Each removable arm of a drone plugs into one of these. It carries the arm's load through a thin body cover to the frame. Datum: end of the cover's sleeve, z outward along the arm.

- Frame: flat face at z = -106.5, with a 22 mm cable hole and four M3 clearance holes at radius 15.5 on the diagonals.
- Cover: 46 mm bore from z = -30 to 0, with an M3 clearance hole on top at z = -8. It carries no load and must be sealed.
- Arm: its shoulder rests at z = 15. Its plug is 41.95 mm for 12 mm, then 39.95 mm up to 35 mm deep, with an O-ring 16.5 to 18.5 mm deep. A 3 mm key pin, 8 mm deep, stands out to radius 22.8.
- A hand ring with an M48 x 1.5 thread, from z = 0.3 outward, holds the arm.
- Connector plate: 37.85 x 2 mm, back at z = -27.5, with a 3 mm tab out to radius 19.8.
- Bending: 10.5 N m at the shoulder, 15.6 at the frame.
- Three of six are fitted turned by 90 degrees.
- 600 a year.

A long round part with a fine thread and concentric bores is lathe work, in two chuckings from 7075 bar. The small threads at the foot call for the stronger alloy.

The tail is 38.8 mm outside and 37 inside. Its section modulus is 992 mm³, so 15.6 N m gives only 16 MPa. The foot is 4.5 mm thick and threaded for four M3 screws.

The mouth has two bores. The outer one, 42 mm, holds the 3.1 mm keyway. The O-ring runs in the 40 mm bore beyond it, where nothing cuts the sealing face, and a cone leads it in. The keyway's mouth is flared 1 mm each side, so the key finds it.

A groove 43 mm across holds sealant against the cover. Two M3 threads at z = -8, 90 degrees apart, let one part serve both positions. A 4 mm hole takes the connector plate's tab.

The model, in CadQuery:

```python
"""Arm socket."""

import math
import cadquery as cq

CCW_KEY = 90
STUB_END = 232
STUB_SCREW_Z = -8
FRAME_FLAT = 125.5
EAR_BORE = 22
EAR_BOLT_R = 15.5
PLATE_T = 2
COUPLING_THREAD = 48
PILOT_D = 42
PILOT_STEP = 12
SEAL_D = 40
SOCKET_D, SOCKET_IN, SOCKET_THREAD_L, SOCKET_OUT = 45.8, 27.5, 9.5, 15
SOCKET_TAIL_D, SOCKET_TAIL_BORE, SOCKET_FOOT_T, SOCKET_LAND_L, SEALANT_GROOVE = 38.8, 37, 4.5, 11, (43, -5, -2)
CARRIER_SEAT = 37.9
TAB_HOLE, TAB_HOLE_Z = 4, -26.3
KEYWAY = 3.1
KEYWAY_L = 10
KEYWAY_FLARE = 1
SOCKET_FOOT = FRAME_FLAT - STUB_END
SOCKET = [(SOCKET_TAIL_D, SOCKET_FOOT, 0.3), (SOCKET_TAIL_D, -SOCKET_IN - 3), (SEAL_D + 2, -SOCKET_IN - 1.5), (SEAL_D + 2, -SOCKET_LAND_L - 1), (SOCKET_D, -SOCKET_LAND_L),
          (SOCKET_D, 0), (COUPLING_THREAD, 0, 0.5), (COUPLING_THREAD, SOCKET_THREAD_L, 0.8), (SOCKET_D, SOCKET_THREAD_L), (SOCKET_D, SOCKET_OUT, 0.3),
          (PILOT_D, SOCKET_OUT, 0.5), (PILOT_D, SOCKET_OUT - PILOT_STEP - 0.3), (SEAL_D, 0), (SEAL_D, PLATE_T - SOCKET_IN), (CARRIER_SEAT, PLATE_T - SOCKET_IN),
          (CARRIER_SEAT, -SOCKET_IN), (SOCKET_TAIL_BORE, -SOCKET_IN), (SOCKET_TAIL_BORE, SOCKET_FOOT + SOCKET_FOOT_T), (EAR_BORE, SOCKET_FOOT + SOCKET_FOOT_T),
          (EAR_BORE, SOCKET_FOOT)]


def polar(r, angle):
    return (r * math.cos(math.radians(angle)), r * math.sin(math.radians(angle)))


def square(r):
    """Four places on a circle, on the diagonals."""
    return [polar(r, 45 + 90 * k) for k in range(4)]


def corners(section):
    """A turned section as (radius, z) points, with its chamfers cut."""
    points = [cq.Vector(p[0] / 2, p[1]) for p in section]
    out = []
    for k, (p, given) in enumerate(zip(points, section)):
        beside = (points[k - 1], points[(k + 1) % len(points)])
        out += [p + (q - p).normalized() * given[2] for q in beside] if len(given) > 2 else [p]
    return [(round(p.x, 4), round(p.y, 4)) for p in out]


def turned(section):
    """The section revolved about z."""
    return cq.Workplane("XZ").polyline(corners(section)).close().revolve(360, (0, 0, 0), (0, 1, 0))


def band(inner, outer, z0, z1):
    """A groove, a ring or a thread's depth."""
    return turned([(inner, z0), (outer, z0), (outer, z1), (inner, z1)])


def keyway_section(length):
    """A keyway down from z = 0, in y and z, with its mouth flared."""
    half, mouth = KEYWAY / 2, KEYWAY / 2 + KEYWAY_FLARE
    side = [(half, -length), (half, -KEYWAY_FLARE), (mouth, 0)]
    return side + [(-y, z) for y, z in side[::-1]]


TOPS = [(-1, 0, 0), (*polar(1, 180 - CCW_KEY), 0)]  # the side of a coupling that is up, for either hand

socket = turned(SOCKET)
socket = socket.cut(band(SEALANT_GROOVE[0], SOCKET_D + 1, *SEALANT_GROOVE[1:]))  # its bead follows the stub as that swells

keyway = cq.Workplane("YZ", origin=(0, 0, SOCKET_OUT)).polyline(keyway_section(KEYWAY_L)).close().extrude(-COUPLING_THREAD)
socket = socket.cut(keyway)  # sets the motor upright

tab_hole = cq.Workplane("YZ", origin=(SEAL_D / 2, 0, TAB_HOLE_Z)).circle(TAB_HOLE / 2).extrude(4, both=True)
socket = socket.cut(tab_hole)  # takes the tab that clocks the carrier

for top in TOPS:
    at = (top[0] * SOCKET_D / 2, top[1] * SOCKET_D / 2, STUB_SCREW_Z)
    socket = socket.cut(cq.Workplane(cq.Plane(at, (0, 0, 1), top)).circle(3 / 2).extrude(5, both=True))

ear_holes = cq.Workplane("XY", origin=(0, 0, SOCKET_FOOT)).pushPoints(square(EAR_BOLT_R)).circle(3 / 2).extrude(SOCKET_FOOT_T)
socket = socket.cut(ear_holes)

result = socket
```
